- Insulating sheet between a small robot's control board and the battery pack under it.
- Datum: centre of the board, z = 0 on the battery carrier's flat top.
- That top is an open frame: two bands 6 mm wide at x = ±10.5, joined by two bars 5.5 mm wide at y = ±13.5. Beside them the pack's sleeve lies bare at z = -1.7.
- Four posts, 5.5 mm in diameter, rise from the carrier at (±10.5, ±13.5) and hold the board's underside at z = 3.6.
- Board: 50 x 34 mm. Its soldered pins reach down to z = 1.7.
- The battery's plug lies on the pack beyond one end of the board, from x = 26.4, and stands up to z = 3.5.
- It must stop the pins from reaching the pack's thin sleeve if the board is pressed or the robot is knocked.
- No load beyond that. Indoors, up to 30 °C.
- Six a year.

The pins leave 1.7 mm of height, so the tray is a 1.2 mm sheet with 0.5 mm to spare. It measures 52 x 38 mm with 2 mm corner radii, which carries it past the board by 1 mm at the ends and 2 mm at the sides, so no pin lies at its edge. It ends 0.4 mm short of the battery's plug, or 0.1 mm if it sits hard over on its posts, so it must not grow longer. Its ends hang 12.5 mm past the carrier's bands. A pin pressed hard onto one may bend it toward the sleeve, 1.7 mm below, but the sheet stays between them.

Four 6.1 mm holes drop over the posts with 0.3 mm of clearance all round. The posts locate it, and it is simply stuck to the carrier, since nothing pulls on it and the board closes it in from above.

PLA insulates, and softens at 55 to 60 °C. The pack under it gets warmer than the 30 °C room: at the 4 A of steady walking its 0.13 ohm give off 2.1 W. Over 0.011 m² of surface, at about 10 W/m²K, that adds some 19 °C and makes 49 °C, which PLA still bears. It is printed flat and solid, so that there are no gaps between the lines for a pin to find.

The part in FreeCAD (millimetres):

```python
"""Board tray."""

import FreeCAD as App
import Part
from FreeCAD import Vector

ROOM = 0.3
POST_D = 5.5
TRAY_L, TRAY_W, TRAY_T = 52, 38, 1.2
BOARD_R = 2
BOARD_HOLES = [(x, y) for x in (-10.5, 10.5) for y in (-13.5, 13.5)]

# It lies over the carrier's posts, and keeps the board's pins off the pack.
tray = Part.makeBox(TRAY_L, TRAY_W, TRAY_T, Vector(-TRAY_L / 2, -TRAY_W / 2, 0))
corners = [e for e in tray.Edges if abs(e.CenterOfMass.z - TRAY_T / 2) < 1e-6]
tray = tray.makeFillet(BOARD_R, corners)
holes = [
    Part.makeCylinder(POST_D / 2 + ROOM, TRAY_T + 2, Vector(x, y, -1))
    for x, y in BOARD_HOLES
]
tray = tray.cut(holes)

result = tray
Part.show(result)
```
